This plate carries the cabin of a delivery robot, about 41 kg with goods, on three pillars. Datum: robot's centre line at the plate's top face; x across, y rearward, mm.
- Pillars below, 22 mm thick, M8 from above: (±185,−45), (0,204).
- Uprights on top, 16 mm square, M5 from below: (±176,−128.5), (±176,112). A front one may press with 100 N.
- Door hinge pin, 8 mm, passes at (−155,−173). Door stop, M6 from below: (−131.4,−168.8).
- Two cable grommets for 20 mm holes: (±28,204).
- Trim ring below on M4 studs: (±192,−112), (±100,204).
- Plastic shells screw on from outside, M4, 24 mm up: both sides at y ±16, inner face about 236 from the centre, leaning in 10 degrees; rear at x ±60, about 234, leaning 4 degrees.
- A tub rests on rubber strips 240 by 20 at y −42, 42 and 132.
- 1,000 a year.

The front uprights stand 84 mm ahead of their pillars, so the plate works in bending. In 4 mm mild steel, 100 N × 84 mm on a strip about 100 mm wide gives 8.4 N m / 267 mm³, or about 32 MPa. The same thickness takes the M4 threads for the trim studs directly.

It is laser cut to follow the shells, with nine 60 mm holes to save weight. They sit on an 84 mm grid, so the rubber strips under the tub rest on solid steel between and behind the rows.

The hinge pin passes close to the curved front edge. A small round lobe there leaves 3.4 mm of steel round the 8.2 mm hole.

Six tongues, 20 mm wide, are bent up to meet the shell screws. Each is bent past square by the lean of its shell and stops 0.3 mm short of it, because a flat tongue meets the curved shell with its edges first.

CAD program (FreeCAD, mm):

```python
"""Cabin floor. Its underside lies on z = 0, so the brief's datum, the top face, is at z = 4."""

import math
import FreeCAD as App
import Part
from FreeCAD import Vector

SIDES = (-1, 1)
FRONT, REAR = -1, 1
CLEAR = {3: 3.4, 4: 4.5, 5: 5.5, 6: 6.6, 8: 9}  # clearance holes, ISO 273 medium
WALL = 3
SEAM_DRAFT = 2.6  # each half shell leans in from the side seam
CABIN_ROWS = [(440, 249, 242, 243, 2.15, 2.6), (520, 235, 227, 237, 2.55, 2.9), (600, 219, 212, 231, 3.5, 3.5), (680, 209, 202, 227, 4.8, 4.1), (760, 207, 198, 225, 5.7, 4.5),
              (840, 209, 197, 225, 5.8, 4.6), (920, 212, 197, 225, 5.8, 4.6), (1000, 214, 198, 225, 5.8, 4.6), (1080, 214, 198, 225, 5.8, 4.6), (1160, 214, 198, 225, 5.8, 4.6)]
RIM_SCREWS = [(s * x, y) for s in SIDES for x, y in ((192, -112), (100, 204))]
SUPPORTS = [(-185, -45), (185, -45), (0, 204)]
TRUNKS, TRUNK_HOLE = [(-28, 204), (28, 204)], 20
LINER_FRONT = -136.5
SEAM_SCREW_Y = 16
REAR_SCREW_X = {"deck": 130, "floor": 60, "shelf": 60, "roof": 60}  # every plate backs the rear shells, where staff push
SHELL_SCREW_Z = {"deck": 229, "floor": 494, "shelf": 808, "roof": 1034}
BEND_R = {0.5: 1.5, 2: 2, 2.5: 2.5, 3: 4, 4: 4, 6: 8, 8: 10, 10: 12}
TAB_W, TAB_GAP = 20, 0.3  # a flat tab meets the curved shell with its edges
FLOOR_TOP, FLOOR_T = 470, 4
UPRIGHT_X = 176
UPRIGHT_YS = (LINER_FRONT + 8, 112)
UPRIGHTS = [(s * UPRIGHT_X, y) for y in UPRIGHT_YS for s in SIDES]
PIVOT = (-155, -173)
PIN_D = 8
HINGE_HOLE, HINGE_EDGE = PIN_D + 0.2, 7.5
DOOR_STOP_R = 24
DOOR_STOP_BEARING = 10


def tan(degrees):
    return math.tan(math.radians(degrees))


def plan(row):
    """One level section of the skin."""
    level, half, front, rear, front_full, rear_full = row
    halves = []
    for side, length, full in ((FRONT, front, front_full), (REAR, rear, rear_full)):
        points = []
        for k in range(33):
            turn = k * math.pi / 32
            c, s = math.cos(turn), abs(math.sin(turn))
            reach = (abs(c) ** full + s ** full) ** (-1 / full)
            points.append(Vector((half - length * reach * s * tan(SEAM_DRAFT)) * reach * c, side * length * reach * s, level))
        curve = Part.BSplineCurve()
        curve.interpolate(Points=points, Parameters=[float(k) for k in range(33)])
        halves.append(curve.toShape())
    return Part.Wire(halves)


def on_skin(body, origin, direction):
    """Where a ray from inside leaves a body: the point and the normal there, pointing out."""
    inside = Part.makeLine(origin, origin + direction * 400).common(body)
    point = max((v.Point for v in inside.Vertexes), key=lambda p: p.dot(direction))
    face = min(body.Faces, key=lambda f: f.distToShape(Part.Vertex(point))[0])
    normal = face.normalAt(*face.Surface.parameter(point))
    if normal.dot(direction) < 0:
        normal = normal * -1
    return point, normal


def cabin_body():
    return Part.makeLoft([plan(row) for row in CABIN_ROWS], True, False, False, 8)


def shell_seats(level):
    """Where the screws of the half shells bear, at the level of one plate."""
    body, z = cabin_body(), SHELL_SCREW_Z[level]
    seats = [on_skin(body, Vector(0, side * SEAM_SCREW_Y, z), Vector(s, 0, 0)) for side in (FRONT, REAR) for s in SIDES]
    seats += [on_skin(body, Vector(s * REAR_SCREW_X[level], 100, z), Vector(0, 1, 0)) for s in SIDES]
    return seats


def flange(width, thickness, length, angle=90, corner=3):
    """A flange that bends up from the sheet's edge on the x axis and runs toward +y."""
    lift = Vector(0, 0, thickness + BEND_R[thickness])
    edge = Part.Face(Part.makePolygon([Vector(-width / 2, 0, 0), Vector(width / 2, 0, 0), Vector(width / 2, 0, thickness),
                                       Vector(-width / 2, 0, thickness), Vector(-width / 2, 0, 0)]))
    bend = edge.revolve(lift, Vector(1, 0, 0), angle)
    leg = Part.makeBox(width, length, thickness, Vector(-width / 2, 0, 0))
    leg = leg.makeFillet(corner, [e for e in leg.Edges
                                  if abs(e.CenterOfMass.y - length) < 0.001 and abs(e.CenterOfMass.z - thickness / 2) < 0.001])
    after = App.Placement(lift, App.Rotation(Vector(1, 0, 0), angle)) * App.Placement(lift * -1, App.Rotation())
    return [bend, leg.transformed(after.toMatrix())]


def shell_tabs(level, z, thickness):
    """Tongues of a plate, bent up to lie inside the shells at their screws, and the holes for these."""
    tabs, holes = [], []
    for point, out in shell_seats(level):
        screw = point - out * (WALL + TAB_GAP) - Vector(0, 0, z)
        up = (Vector(0, 0, 1) - out * out.z).normalize()
        radius = thickness + BEND_R[thickness]
        rise = (screw.z - radius * (1 + out.z)) / up.z
        start = screw - up * rise - out * radius
        toward = math.degrees(math.atan2(out.y, out.x))
        place = App.Placement(Vector(start.x, start.y, 0), App.Rotation(Vector(0, 0, 1), toward - 90))
        strip = Part.makeBox(TAB_W, 62, thickness, Vector(-TAB_W / 2, -62, 0))
        tab = strip.multiFuse(flange(TAB_W, thickness, rise + 8, 90 + math.degrees(math.asin(out.z)))).removeSplitter()
        tabs.append(tab.transformed(place.toMatrix()))
        holes.append(Part.makeCylinder(4 / 2, thickness + 2, screw + out, out * -1))
    return tabs, holes


def polar(centre, radius, degrees):
    return centre[0] + radius * math.cos(math.radians(degrees)), centre[1] + radius * math.sin(math.radians(degrees))


def door_stop():
    return polar(PIVOT, DOOR_STOP_R, DOOR_STOP_BEARING)


front = Part.Arc(Vector(-185, -155, 0), Vector(0, -229, 0), Vector(185, -155, 0)).toShape()
rear = Part.Arc(Vector(185, 168, 0), Vector(0, 226, 0), Vector(-185, 168, 0)).toShape()
left, right = [Part.makePolygon([Vector(s * 185, -155, 0), Vector(s * 216, -90, 0), Vector(s * 216, 100, 0), Vector(s * 185, 168, 0)])
               for s in SIDES]
outline = Part.Wire([front] + right.Edges + [rear] + left.Edges[::-1])
floor = Part.Face(outline).extrude(Vector(0, 0, FLOOR_T))
hinge = Part.makeCylinder(HINGE_EDGE, FLOOR_T, Vector(*PIVOT, 0))

tabs, holes = shell_tabs("floor", FLOOR_TOP - FLOOR_T, FLOOR_T)
floor = floor.multiFuse([hinge] + tabs).removeSplitter()

for points, diameter in ((SUPPORTS, CLEAR[8]), (UPRIGHTS, CLEAR[5]), (TRUNKS, TRUNK_HOLE), (RIM_SCREWS, 4), ([PIVOT], HINGE_HOLE), ([door_stop()], CLEAR[6])):
    for x, y in points:
        holes.append(Part.makeCylinder(diameter / 2, FLOOR_T, Vector(x, y, 0)))
for x in (-84, 0, 84):
    for y in (-84, 0, 84):
        holes.append(Part.makeCylinder(30, FLOOR_T, Vector(x, y, 0)))

result = floor.cut(holes).removeSplitter()
Part.show(result)
```
